Design the insulating base under the load terminals of a three-phase, 480 V fused switch. Datum: the middle terminal's fixing screw, on the inside of the earthed steel box's back. x runs toward the outgoing wires.

- Box: M5 tapped collars, 6.5 mm across and 1.3 mm high, at (0, ±28.5). Two unused ones stand at (11, ±28.5).
- Terminal lugs: at y = 0 and ±48, 17.5 mm wide, from x = −8 to 24.5, undersides at 12.2 mm. Each has a 5.5 mm hole at x = 0.
- Wires enter the lugs from +x. Tightening a wire's screw at x = 18 twists the lug about an upright axis.
- Fuse clips: on the lugs at x = 0, feet 19.8 mm wide, undersides at 15.4 mm.
- Fuses: 20.6 mm in diameter, arriving from −x and ending at x = 8.5, undersides at 22.1 mm.
- Indoors and dry. 3,000 a year.

Three lugs must stay insulated from each other and from the box, and must not turn when a wire is clamped. BMC, compression moulded with 1° of draft, insulates and forms the seats in one piece.

Each lug lies in a seat about 18.2 mm wide and 2.8 mm deep. That leaves some 0.35 mm at each side, so the seat's walls stop the lug's twist and one screw is enough to hold it. Above the seat the trough widens to 21 mm for the clip's foot. Its walls end at 21 mm, 1.1 mm below the fuse, and stand between the live lugs and the base's own earthed screws. Both ends are open. The wire needs this at its end; at the other, the fuse would also clear a wall as high as the sides.

The seats for M5 brass inserts are 8.5 mm deep and leave 3.7 mm of BMC above the box. Recesses 1.8 mm deep clear all four collars, including the unused pair, which would otherwise hold the base off the box's back.

CAD program (CadQuery, mm):

```python
"""Load base.

The middle terminal's fixing screw is at x = 348, y = 0, and the base stands on z = 0, the inside of the box's back.
DECK, BAR_TOP, LOAD_DECK, RIB_TOP and LEDGE are heights from the back's outside, G16 lower.
"""

import cadquery as cq

G16 = 1.52
DRAFT = 1
M5_CLEAR = 5.5
COLLAR = 1.3
FIX_Y = 28.5
LOAD_FIXINGS = [(348, -FIX_Y), (348, FIX_Y)]
SPARE_FIXINGS = [(x, y) for x in (279, 300, 359) for y in (-FIX_Y, FIX_Y)]  # for other fuse sizes
PITCH = 48
DECK, FLOOR = 15, 6  # the face under the switch's copper at the fuse's other end (the lugs here lie on LOAD_DECK); the thickness of this base's floor
BAR_T = 1.9
STRAP_W = 18
BAR_TOP = DECK + BAR_T
FUSE_L = 127
CLIP_SET = 8.5
LINE_CLIP = 238  # leaves 56 between lugs and end wall, where UL 98 asks 50.8 for 6 AWG
LOAD_CLIP = LINE_CLIP + FUSE_L - 2 * CLIP_SET
LUG_L = 24.5
TANG = 3.2
LOAD_DECK = BAR_TOP - TANG  # the load clip sits on its lug's tang, level with the line clip
INSERT_SEAT = (3.45, 3.53, 8.5)
TROUGH, RIB, RIB_TOP, LEDGE = 21, 3, 22.5, 16.5


def troughs(start, end, floor_start, foot, deck, inserts, fixings, closed_end):
    """A base with a walled trough for each pole, and in it a close seat that keeps the parts in line; foot is the height that it stands at."""
    outer = TROUGH + 2 * RIB
    outline = cq.Sketch().rect(end - start, outer).vertices().fillet(2)
    base = (
        cq.Workplane("XY", origin=((start + end) / 2, 0, 0))
        .rarray(1, PITCH, 1, 3)
        .placeSketch(outline)
        .extrude(RIB_TOP - foot, taper=DRAFT)
    )
    floor = (
        cq.Workplane("XY", origin=((floor_start + end - RIB) / 2, 0, 0))
        .rect(end - RIB - floor_start, 2 * PITCH)
        .extrude(FLOOR, taper=DRAFT)
    )
    base = base.union(floor)

    reach = end - RIB if closed_end else end + RIB
    for top, bottom, width, inset in ((RIB_TOP, LEDGE, TROUGH, 0), (LEDGE, deck, STRAP_W + 0.25, 1)):
        trough = (
            cq.Workplane("XY", origin=((start - RIB + reach) / 2, 0, top - foot))
            .rarray(1, PITCH, 1, 3)
            .rect(reach - start + RIB - inset, width)
            .extrude(bottom - top, taper=DRAFT)
        )
        base = base.cut(trough)

    seat = cq.Solid.makeCone(*INSERT_SEAT)
    for x in inserts:
        seats = (
            cq.Workplane("XY", origin=(x, 0, deck - foot - INSERT_SEAT[2]))
            .rarray(1, PITCH, 1, 3)
            .eachpoint(lambda loc: seat.moved(loc))
        )
        base = base.cut(seats)

    holes = cq.Workplane("XY").pushPoints(fixings).circle(M5_CLEAR / 2).extrude(RIB_TOP, both=True)
    return base.cut(holes)


def collar_pockets():
    return (
        cq.Workplane("XY")
        .pushPoints(LOAD_FIXINGS + SPARE_FIXINGS[-2:])
        .circle(3.8)
        .extrude(COLLAR + 0.5)
    )


base = troughs(LOAD_CLIP - 15, LOAD_CLIP + LUG_L + 2, LOAD_CLIP - 12, G16, LOAD_DECK, [LOAD_CLIP], LOAD_FIXINGS, False)

result = base.cut(collar_pockets())
```
